Between the lithium pouch cell and the circuit board above it, a toy quadcopter needs a soft layer that fixes the cell to the board, spares the parts there and lets the cell swell.

Datum: the pouch's front end on the craft's centreline, x aft.

- Pouch: 18.5 mm long, 14 mm wide, edges rounded, 3.05 g with its taped end.
- Gap from pouch to board: 1.7 mm once the shell is closed. Board parts up to 0.8 mm high stand in it.
- Swelling, the cell's tolerance and the board's play to allow for: 0.9 mm together.
- A switch body starts 6.8 mm to the right of the centreline; cell leads pass through the board from x = 19.65 mm.

The shell's catches have 0.2 mm of vertical play, which should not rattle. 200,000 a year.

Foam tape with adhesive on both faces can do all three jobs, and it needs only a steel-rule die to cut it from the roll.

The tape is 2.5 mm thick and is squeezed to 2.2 mm when the shell closes, once that is 0.5 mm deeper than in the brief. This 0.3 mm of preload presses the cell down against the shell, so the catches' 0.2 mm play cannot rattle. The board's 0.8 mm parts sink into the foam, which leaves 1.4 mm over them. Swelling, tolerance and play can take 0.9 mm of that. The other 0.5 mm is for the foam itself, as soft foam squashes only to about a fifth of its thickness. The brief's gap of 1.7 mm leaves nothing for it: even a 2 mm tape, which squashes to 0.4 mm, is 0.4 mm short of room over the tallest parts. The shell's designer is therefore asked to make the shell 0.5 mm deeper, for a gap of 2.2 mm, and the pad is drawn for that gap. The pad must not be made before the shell is changed: in the 1.7 mm gap, the 2.5 mm tape squashes to 0.5 mm at best and is 0.5 mm short of room, so the tallest parts would press hard on the swollen pouch.

The pad is 17.5 x 13 mm, half a millimetre inside the pouch on every side. It therefore spreads the load over the pouch's whole flat face, yet stays 0.3 mm clear of the switch and well ahead of the leads. The corners are rounded to 2 mm.

The model, in FreeCAD:

```python
"""Cell pad, at its free thickness. The origin is the middle of its lower face, which sticks to the cell, 9.25 mm aft of the pouch's front end; z points up to the board."""

import FreeCAD as App
import Part
from FreeCAD import Vector

PAD_FREE = 2.5  # the closed shell, once 0.5 deeper, squeezes it to 2.2
PAD_L = 17.5
PAD_W = 13
PAD_R = 2

pad = Part.makeBox(PAD_L, PAD_W, PAD_FREE, Vector(-PAD_L / 2, -PAD_W / 2, 0))
corners = [e for e in pad.Edges if e.BoundBox.ZLength > PAD_FREE / 2]
pad = pad.makeFillet(PAD_R, corners)

result = pad
Part.show(result)
```
